Front housing of a small underwater turbine, which carries the propeller's shaft. Datum: the joint with the body behind it, z = 0, negative upstream.

- Two 626 ball bearings (6 x 19 x 6) on a 6 mm shaft, against a collar from z = -27 to -12.
- A radial seal, 6 x 16 x 7, upstream of them.
- The body is 45 mm across. Its 29.94 mm spigot enters by 6 mm with an O-ring of 27 x 1.5, and its end holds the rear bearing. It has four M3 threads, 10 deep, on radius 18.75.
- The propeller's hub begins at z = -46 and must turn freely.
- The 150 mm propeller loads the shaft with about 6 N along its axis and turns at up to 370 rpm.
- A year under fresh water, 0.4 m deep. 40 a year.

Everything here is round and on one axis, so it is turned. Acetal doesn't corrode, takes up little water, and holds a bearing by a press fit.

From the back I bore a 30 mm register, 6 deep, for the spigot and O-ring, and in the same chucking a seat of 18.94 mm. That is 0.06 under the bearings, and one straight bore keeps both in line. It ends at z = -33 on a shoulder with a 12 mm throat. The front bearing rests there, and the spigot shuts in the rear one, so no retaining rings are needed.

The seal's 16 mm seat is bored 7 deep from the front, with 2 mm of shoulder between it and the bearing. The nose ends at z = -42, 4 mm short of the hub.

Four 3.4 mm holes run its full length. M3 x 50 screws then take 8 mm of thread, with 2 mm of wall on each side of the hole at the register.

The part in CadQuery (millimetres):

```python
"""Pod nose."""

import cadquery as cq

CLEAR = {2: 2.4, 3: 3.4, 4: 4.5, 5: 5.5, 6: 6.6}  # ISO 273 medium
BREAK = 0.5  # lead-in chamfers
POD_D = 45
POD_BORE = 30
POD_SCREW_R = 18.75
SPIGOT_L = 6
NOSE_L, NOSE_THROAT = 42, 12
SEAL = (16, 7)  # 6 x 16 x 7 radial seal, greased between its two lips
BEARING, BEARING_SPAN = (19, 6), 21  # two 626
BEARING_SEAT = BEARING[0] - 0.06  # a press fit in acetal

BEARINGS_AT = (-SPIGOT_L - BEARING[1] - BEARING_SPAN, -SPIGOT_L - BEARING[1])  # against the ends of the shaft's collar, between the nose's shoulder and the body's spigot

seal_end = SEAL[1] - NOSE_L
result = (
    cq.Workplane("XZ")
    .polyline([
        (SEAL[0] / 2, -NOSE_L),
        (POD_D / 2, -NOSE_L),
        (POD_D / 2, 0),
        (POD_BORE / 2, 0),
        (POD_BORE / 2, -SPIGOT_L),
        (BEARING_SEAT / 2, -SPIGOT_L),
        (BEARING_SEAT / 2, BEARINGS_AT[0]),
        (NOSE_THROAT / 2, BEARINGS_AT[0]),
        (NOSE_THROAT / 2, seal_end),
        (SEAL[0] / 2, seal_end),
    ])
    .close()
    .revolve(360, (0, 0, 0), (0, 1, 0))
    .faces("<Z or >Z")
    .edges()
    .chamfer(BREAK)
    .faces(">Z")
    .workplane(origin=(0, 0, 0))
    .polarArray(POD_SCREW_R, 45, 360, 4)
    .hole(CLEAR[3])
)
```
